This is the earthed floor and rear panel of a heated bench shaker, 2,000 a year; it carries the whole 10.5 kg and lets warm air through. In mm from the centre of its underside (x right, y back), it fits a housing 343.5 x 302.5 inside with corners of radius 60, closes the notch in its rear wall, 200 wide and 56 high, and takes M4 pillars at (±152, ±100), M5 drive bolts at (±80, -55) and (±48, 36), M3 supply screws at (-40 ±58.5, 96 ±38.5), standoffs with 4.2 shanks at (135 ±26, -10 ±57), M4 foot studs at (±112, -84) and (±100, 104), an earth stud at (108, 88) and 12.7 drainpipes at (-130.5, ±25). The mains inlet, 47.5 x 27.5, snaps behind 2 mm at (70, 149), 38 up, and above it a splash guard that falls 8 degrees forward takes M4 screws at (±85, 134), 62 up.

Floor and rear panel have to be one earthed conductor, so I fold both from a single blank of 2 mm galvanised steel, the thickness that the inlet's snaps grip. Every hole is laser cut in the flat, which places them all from one datum.

The floor is 342.6 x 301.6 mm and leaves about 0.45 mm a side in the housing. At the rear a 210 mm wide flange stands up. Slots of 3 mm at its ends run 3 mm past the start of the bend, so that the sheet doesn't tear there.

Above the inlet's hole only 8 mm of flat flange remains. A second fold stiffens it: a 20 mm shelf, bent by 98 degrees, so that it falls 8 degrees forward and the guard on it sheds liquid away from the inlet. Both bends go the same way with a 2 mm inside radius.

Air enters and leaves through 21 slots of 40 x 4 mm in the floor and 14 of 16 x 4 mm beside the inlet. The drainpipes pass 15 mm holes.

The part in build123d (millimetres):

```python
"""Chassis."""

from build123d import *

WALL = 3
RIM = 10
CORNER_X, CORNER_Y, CORNER_R = 111.5, 91, 60  # centres and radius of the housing's corners
OPENING = (244, 168)
GUTTER_W = 11
DRAINS = [(-OPENING[0] / 2 - WALL - GUTTER_W / 2, y) for y in (-25, 25)]
PILLARS = [(x, y) for y in (-100, 100) for x in (-152, 152)]
WIRE_SLOT = 12
BASE_SCREWS = [(-80, -55), (80, -55), (-48, 36), (48, 36)]
SHEET, BEND_R = 2, 2
FLANGE_W, FLANGE_Y, FLANGE_TOP = 210, 149, 70
SHELF_L, FALL = 20, 8  # shelf and guard fall forward, away from the inlet
GUARD_SCREWS = [(-85, -11), (85, -11)]
FEET = [(-112, -84), (112, -84), (-100, 104), (100, 104)]
INLET, INLET_CUT = (70, 48), (47.5, 27.5)  # IEC 60320 C14
REAR_VENTS = [(x, 55) for x in range(-90, 31, 8) if abs(x) > WIRE_SLOT / 2]
FLOOR_VENTS = [(x, -112) for x in range(-77, 78, 11)] + [(x, y) for x in (-158, -147) for y in (-50, 0, 50)]
REAR_VENT, FLOOR_VENT = (16, 4), (40, 4)
SUPPLY_AT = (-40, 96)
SUPPLY_HOLES = [(x, y) for y in (-38.5, 38.5) for x in (-58.5, 58.5)]
SUPPLY_SCREWS = [(SUPPLY_AT[0] + x, SUPPLY_AT[1] + y) for x, y in SUPPLY_HOLES]
BOARD_AT = (135, -10)
BOARD_HOLES = [(x, y) for y in (-57, 57) for x in (-26, 26)]
STANDOFFS = [(BOARD_AT[0] + x, BOARD_AT[1] + y) for x, y in BOARD_HOLES]
EARTH = (108, 88)
FLOOR = RIM + SHEET


def outline(r):
    """The plan of the housing, with corners of radius r."""
    return RectangleRounded(2 * (CORNER_X + r), 2 * (CORNER_Y + r), r)


BEND_Y = FLANGE_Y - SHEET - BEND_R
CHASSIS_HOLES = [(4.5, PILLARS), (5.5, BASE_SCREWS), (3.4, SUPPLY_SCREWS), (4.2, STANDOFFS), (4, [EARTH, *FEET]), (15, DRAINS)]


def chassis_floor():
    with BuildSketch() as floor:
        outline(CORNER_R - 0.2)
        with Locations((0, BEND_Y)):
            Rectangle(FLANGE_W, 20, align=(Align.CENTER, Align.MIN), mode=Mode.SUBTRACT)
        with Locations(*[(s * (FLANGE_W + 3) / 2, BEND_Y + 6) for s in (-1, 1)]):  # bend reliefs
            SlotOverall(18, 3, rotation=90, mode=Mode.SUBTRACT)
        with Locations(*FLOOR_VENTS):
            SlotOverall(*FLOOR_VENT, rotation=90, mode=Mode.SUBTRACT)
        for d, places in CHASSIS_HOLES:
            with Locations(*places):
                Circle(d / 2, mode=Mode.SUBTRACT)
    return floor.sketch


def chassis_flange():
    """Seen from the front; y is the height above the bench, which lies RIM below the chassis's underside."""
    with BuildSketch() as flange:
        Polygon(*[(s * FLANGE_W / 2, z) for s, z in ((-1, FLOOR + BEND_R), (1, FLOOR + BEND_R), (1, FLANGE_TOP), (-1, FLANGE_TOP))], align=None)
        with Locations(INLET):
            RectangleRounded(*INLET_CUT, 1, mode=Mode.SUBTRACT)
        with Locations(*REAR_VENTS):
            SlotOverall(*REAR_VENT, rotation=90, mode=Mode.SUBTRACT)
    return flange.sketch


def chassis_shelf():
    """From the end of its bend, along y."""
    with BuildSketch() as shelf:
        Rectangle(FLANGE_W, SHELF_L, align=(Align.CENTER, Align.MIN))
        fillet(shelf.vertices().group_by(Axis.Y)[-1], 4)
        with Locations(*[(x, -y) for x, y in GUARD_SCREWS]):
            Circle(2.7, mode=Mode.SUBTRACT)  # M4 clinch nuts
    return shelf.sketch


top = Plane((0, FLANGE_Y, FLANGE_TOP - RIM), x_dir=(1, 0, 0), z_dir=(0, -1, 0))
fold = Axis((0, BEND_Y, FLANGE_TOP - RIM), (1, 0, 0))
with BuildPart() as chassis:
    extrude(chassis_floor(), amount=SHEET)
    with BuildSketch(Plane.XZ.offset(-BEND_Y)):
        Rectangle(FLANGE_W, SHEET, align=(Align.CENTER, Align.MIN))
    revolve(axis=Axis((0, BEND_Y, SHEET + BEND_R), (1, 0, 0)), revolution_arc=90)
    extrude(Plane((0, FLANGE_Y, -RIM), x_dir=(1, 0, 0), z_dir=(0, -1, 0)) * chassis_flange(), amount=SHEET)
    revolve(chassis.faces().sort_by(Axis.Z)[-1], fold, 90 + FALL)
    extrude((top * chassis_shelf()).rotate(fold, 90 + FALL), amount=SHEET)

result = chassis.part
```
